A conveyor cabinet stands on a welded frame whose two side rails, 60 mm square steel tubes, run parallel with their facing sides 456 mm apart. This part joins them, level with the rails above and below. Measured from its middle, a bed plate is screwed down on it with M6 screws 197 mm to each side. From below, the M20 studs of two levelling feet may reach 25 mm up into it, 205 mm to each side, and each foot brings up to 2.1 kN. Each stud is held by a steel plate of 130 × 60 × 20 mm, tapped M20, which is welded on underneath wherever a foot stands. Some positions carry only the bed, some only feet and some neither, but one piece should serve all of them. We need 600 a year, for a dry factory hall.

Square tube of S235, 60 × 60 mm, sawn to 456 mm, welds directly to the rails and is flush with them on both sides. The foot stands only 23 mm from the rail's face, so 2.1 kN bends the tie with 48 N m. Even beside the stud's hole that is about 3 MPa.

Strength therefore doesn't set the wall; the threads do. The bed's M6 screws are tapped straight into the upper wall, and 6 mm gives them six turns without nuts or inserts inside a closed tube.

The lower wall has two 24 mm holes, which leave 2 mm all round an M20 stud. Every tie gets all four holes from one drilling jig. Where there is no foot or no bed, they stay empty, which is cheaper than keeping several versions apart.

The model, in build123d:

```python
"""Frame tie."""

from functools import cache
from build123d import *

def grid(us, vs):
    return [(u, v) for u in us for v in vs]


def both(size, middle=0):
    return (middle - size, middle + size)


LEG_X = (258, 960)
FRAME_TUBE = 60
TIE_WALL = 6
FRAME_FOOT_X = 205
STUD_HOLE = 24
BED_SCREW_X = 197
CUT = Mode.SUBTRACT
MIDDLE = [(0, 0)]


def point(axis, level, spot=(0, 0)):
    k = "xyz".index(axis)
    return (*spot[:k], level, *spot[k:])


def sweep_sketch(sketch, axis, span, mode):
    plane = {"x": Plane.YZ.offset(min(span)), "y": Plane.XZ.offset(-max(span)), "z": Plane.XY.offset(min(span))}[axis]
    extrude(plane * sketch, amount=abs(span[1] - span[0]), dir=plane.z_dir, mode=mode)


def rod(axis, d, span, spots=MIDDLE, mode=Mode.ADD):
    turn = {"x": (0, 90, 0), "y": (90, 0, 0), "z": (0, 0, 0)}[axis]
    with Locations(*[point(axis, sum(span) / 2, s) for s in spots]):
        Cylinder(d / 2, abs(span[1] - span[0]), rotation=turn, mode=mode)


def bore(axis, d, span, spots=MIDDLE):
    rod(axis, d, span, spots, CUT)


def pad(axis, size, r, span, spots=MIDDLE, mode=Mode.ADD):
    """A rectangle with round corners; a slot where the radius is half its width."""
    with BuildSketch() as outline:
        with Locations(*spots):
            if 2 * r >= min(size):
                SlotOverall(max(size), min(size), rotation=90 * (size[1] > size[0]))
            else:
                RectangleRounded(*size, r)
    sweep_sketch(outline.sketch, axis, span, mode)


def window(axis, size, r, span, spots=MIDDLE):
    pad(axis, size, r, span, spots, CUT)


def tube(axis, size, wall, span, spot=(0, 0)):
    pad(axis, size, 1.5 * wall, span, [spot])
    window(axis, (size[0] - 2 * wall, size[1] - 2 * wall), 0.5 * wall, span, [spot])


FRAME_OUT = FRAME_TUBE / 2


@cache
def make_frame_tie():
    with BuildPart() as p:
        tube("x", (FRAME_TUBE, FRAME_TUBE), TIE_WALL, both(LEG_X[0] - FRAME_OUT))
        bore("z", 6, (0, FRAME_OUT), grid(both(BED_SCREW_X), [0]))
        bore("z", STUD_HOLE, (-FRAME_OUT, 0), grid(both(FRAME_FOOT_X), [0]))
    return p.part


result = make_frame_tie()
```
